A small sensor case, about 40 g, rides on the outer side of the wearer's right shoe. Design what holds it there. It goes on and off by hand, without tools, and must survive walking, sweat and wet shoes.

Datum is the centre of the case's flat back, 53 wide and 45 high; x points to the toe and y up. Four 2.2 mm tapping screws come through from the shoe side at x ±22, y ±18 and hold the case together. The shoe's padded wall starts 3.5 mm behind the case back and is about 6 mm thick. Its rim runs level at y = 20. A flat sensor ribbon, 20 mm wide and centred at x = −6, hangs down inside the shoe, 12.4 mm behind the case back. Toward the heel there is free rim beside the case. Quantity: 100 a year.

The rim is the only firm edge on a soft shoe, so the clip hooks over it. A single hook would let the case rock. I use two: a 32 mm one behind the case and an 11 mm one beside it toward the heel, on a shared 1.6 mm plate that the four case screws also hold.

Each hook is a springy leaf, 1.6 mm thick, reaching 28 mm down inside the shoe. Facing it, toothed ribs stand on the plate. The tooth tips are 2.4 mm apart when free, so leaf and padding must give 3.6 mm on the 6 mm wall. I estimate 12 N of grip, to be tested on real shoes. The teeth are steeper toward the rim, which makes pulling off harder than pushing on, and the leaf's end flares out as a lead-in.

Free, the leaf ends 0.55 mm short of the ribbon. Fitted, it touches: 12 N bends both the leaf and its 2 mm bridge over the rim. The leaf's end moves about 3 mm toward the foot, and so pushes the ribbon about 2.5 mm aside. Left sharp, at 73 degrees, the edge that rubs there would wear ribbon and sock; on both hooks it is rounded to 0.7 mm. Powder-printed PA12 bears daily flexing.

The part in build123d (millimetres):

```python
"""Shoe clip right."""

from functools import cache
from build123d import *

CASE_W = 53
CASE_H = 45
CASE_SCREWS = [(x, y) for x in (-22, 22) for y in (-18, 18)]
CLIP_T, CLIP_WALL, CLIP_RIB_PITCH, CLIP_HOOKS = 3.5, 1.6, 5, ((-16, 16), (27, 38))  # the wide hook lies behind the case
CLIP_GRIP, CLIP_TEETH, TOOTH_H = 1.8, (4, 2, 0), 0.6  # the teeth of each free jaw stand so far inside the shoe's wall: about 12 N of grip
SHOE_WALL = 6
SHOE_RIM = 70
CASE_AT = (64, 50)


def outline(*corners, r=0):
    """A face through corners (x, y) or (x, y, radius)."""
    with BuildSketch() as sketch:
        Polygon(*[c[:2] for c in corners], align=None)
        for corner in corners:
            radius = corner[2] if len(corner) > 2 else r
            if radius:
                fillet(sketch.vertices().sort_by_distance(corner[:2])[0], radius)
    face = sketch.face()
    return face if face.normal_at().Z > 0 else -face


@cache
def make_shoe_clip_left():
    """Two toothed hooks go over the rim of the shoe, the wide one behind the case and the narrow one beside it."""
    rim, inner, t = SHOE_RIM - CASE_AT[1], -CLIP_T - SHOE_WALL, CLIP_WALL
    w, h, end = CASE_W / 2 - 0.5, CASE_H / 2 - 0.5, CLIP_HOOKS[1][1]
    first, last, leaf = CLIP_TEETH[0] + 1, CLIP_TEETH[-1] - 1, inner + CLIP_GRIP - TOOTH_H
    teeth = lambda tip, way: [(first, tip - way * TOOTH_H), *(p for y in CLIP_TEETH for p in ((y + 0.4, tip), (y - 1, tip - way * TOOTH_H)))]  # steeper toward the rim
    plate = outline((-w, -h), (w, -h), (w, -14, 0), (end, -14), (end, h, 0), (-w, h), r=3.5)
    hook = outline((rim - 2, 0), (h, 0), (h, inner - 0.5 - t, 2), (first, leaf - t), (last, leaf - t), (-8, inner - 1 - t, 0.7), (-8, inner - 1),  # with a lead-in, and rounded where it rubs on ribbon and sock
                   *teeth(inner + CLIP_GRIP, 1)[::-1], (rim, inner - 0.5, 0.6), (rim, -t, 0.6), (rim - 2, -t))
    jaw = outline((first + 3, -t), *teeth(-CLIP_T - CLIP_GRIP, -1), (last - 5, -t))
    with BuildPart() as clip:
        extrude(plate, -t)
        for x0, x1 in CLIP_HOOKS:
            extrude(Plane.YZ.offset(x0) * hook, x1 - x0, dir=(1, 0, 0))
            ribs = round((x1 - x0) / CLIP_RIB_PITCH)  # the fixed jaw is a row of toothed ribs
            extrude([Plane.YZ.offset(x0 + k * (x1 - x0 - t) / ribs) * jaw for k in range(ribs + 1)], t, dir=(1, 0, 0))
        with Locations(*CASE_SCREWS):
            Hole(2.6 / 2)
    return clip.part


with BuildPart() as clip:
    add(make_shoe_clip_left().mirror(Plane.YZ))

result = clip.part
```
